A stack of steel leaves slides between two slotted plates to clamp a tube. This pin steers the stack along the slots and helps to tie its leaves together.

- The stack is 17.7 mm high, with a 4.1 mm hole right through.
- The plates are 3 mm thick and 18.2 mm apart, and the meshed leaves let the stack float by 0.4 mm.
- Each plate has a slot 7.3 mm wide. It opens at one end into a larger tube opening.
- The pin travels 24.7 mm. In the last 3.4 mm of closing its axis is past the slot's mouth, where other parts guide the stack.
- Another unit bears on the bottom plate's outer face, so nothing may stand out there.
- On top, the pin may stand up to 1.5 mm proud.
- 10,000 a year. It is handled and should not rust.

The pin has a 4 mm shank through the leaves and a larger round end in each slot.

The top head is 7 mm across, which leaves 0.15 mm a side in the slot and does the steering. It is 4 mm high. With the stack floating, it stands 0.5 to 0.9 mm above the plate. The last 1.2 mm is a domed step 6 mm across, so that no sharp edge meets the fingers.

The tail is 6.6 mm across and 2 mm high. It always stays at least 1 mm inside the bottom plate's outer face, clear of the unit that bears there.

The tail has to be formed after the leaves are on, so the steel is soft C10C. The head is cold formed in two blows because it takes 11 mm of the 4 mm wire. That is 2.7 diameters, and one blow upsets only about 2.25 without buckling the wire. Nickel plating protects the part that shows.

CAD program (CadQuery, mm):

```python
"""Guide pin."""

import cadquery as cq

JAW_T, SPACER_T, PAIRS = 1.1, 1.5, 7  # each jaw leaf runs in the gap that a thicker spacer keeps, with room for the strip's tolerance
TOP_T = 1  # the thin top leaf keeps the sliding stack free between the plates
GUIDE_D = 4
GUIDE_HEAD_D = 7
GUIDE_HEAD_H = 4
GUIDE_CROWN_D, GUIDE_CROWN_H = 6, 1.2  # the domed step on its head
GUIDE_TAIL_D, GUIDE_TAIL_H = 6.6, 2  # riveted head in the bottom slot
PAIR_T = JAW_T + SPACER_T
GAP = PAIRS * PAIR_T
STACK_H = GAP - SPACER_T + TOP_T  # of the sliding stack

tail = (
    cq.Workplane("XY", origin=(0, 0, -GUIDE_TAIL_H))
    .circle(GUIDE_TAIL_D / 2)
    .extrude(GUIDE_TAIL_H)
    .faces("<Z").edges().fillet(0.8)
)

result = (
    tail
    .faces(">Z").workplane().circle(GUIDE_D / 2).extrude(STACK_H)
    .faces(">Z").workplane().circle(GUIDE_HEAD_D / 2).extrude(GUIDE_HEAD_H - GUIDE_CROWN_H)
    .faces(">Z").edges().fillet(0.3)
    .faces(">Z").workplane().circle(GUIDE_CROWN_D / 2).extrude(GUIDE_CROWN_H)
    .faces(">Z").edges().fillet(1)
)
```
